The panel fitter must be able to read a transformer's ratio and class after it is mounted. The text needs at least 40 x 12 mm.

- Surface: glossy PVC tape on a cylinder of 35.0 mm radius, with slight ripples. About 38 mm of its height is free of edge curves.
- A terminal block and its covered feet disturb the surface up to 39° to one side of the block's middle and 46° to the other. The text should start near the block, so that it is seen together with the terminals.
- It must stay on for the unit's life indoors, at -5 to 50 °C.
- It must not widen the ring by more than 0.5 mm.

White self-adhesive polyester film takes print and holds its size on soft PVC. It is die cut flat and curved as it is pressed on; a cylinder needs no other forming.

The label is 48 x 15 mm, which gives the text a border of 4 mm at the ends and 1.5 mm above and below. At a 35 mm radius, 48 mm covers about 78°. With its middle 79° from the block's middle, on the less disturbed side, it starts at 40°, just past the disturbed surface.

The height uses less than half of the 38 mm that is free, so the edges lie well away from the ring's rounded rims, where a corner would lift. The thickness is 0.15 mm: thin enough to bend to the curve without springing off, and well inside the 0.5 mm allowed.

CAD program (OpenSCAD, mm):

```openscad
// Rating label, drawn round the ring's axis with its middle toward -x and half its height at z = 0.
// The 79° from the block's middle is not in this program; the label is turned to it on the ring.

$fn = 360;

core_id = 39;
core_od = 64.5;
cup_wall = 0.8;
cup_play = 0.4;
winding_t = 0.8;
mean_r = (core_od + core_id) / 4;
core_build = (core_od - core_id) / 2;
cup_w = core_build + 2 * (cup_play + cup_wall);
winding_r = mean_r + cup_w / 2 + winding_t;
laps = 40;
lap_step = 0.1;
first_laps_end = 53;
last_laps_start = -46;
lap_angle = (360 + last_laps_start - first_laps_end) / laps;
tape_bow = 0.1;
ripple = 0.04;  // the puckers run on down the outer wall, shallower as the winder lays them
film_ply = 0.05;
pvc_ply = 0.13;
pvc_w = 10;
film_t = 4 * film_ply;  // polyester, twice round, half lapped
tape_t = pvc_ply * pvc_w / (winding_r * lap_angle * PI / 180);  // PVC: 2.5 layers outside, 5 in the window
label_l = 48;
label_h = 15;
label_t = 0.15;
label_r = winding_r + film_t + tape_t + lap_step + ripple + tape_bow;

module sheet(radius, length, height, thickness) {
    angle = length / (radius + thickness / 2) * 180 / PI;
    rotate([0, 0, 180 - angle / 2])
        rotate_extrude(angle = angle)
            translate([radius, -height / 2])
                square([thickness, height]);
}

sheet(label_r, label_l, label_h, label_t);
```
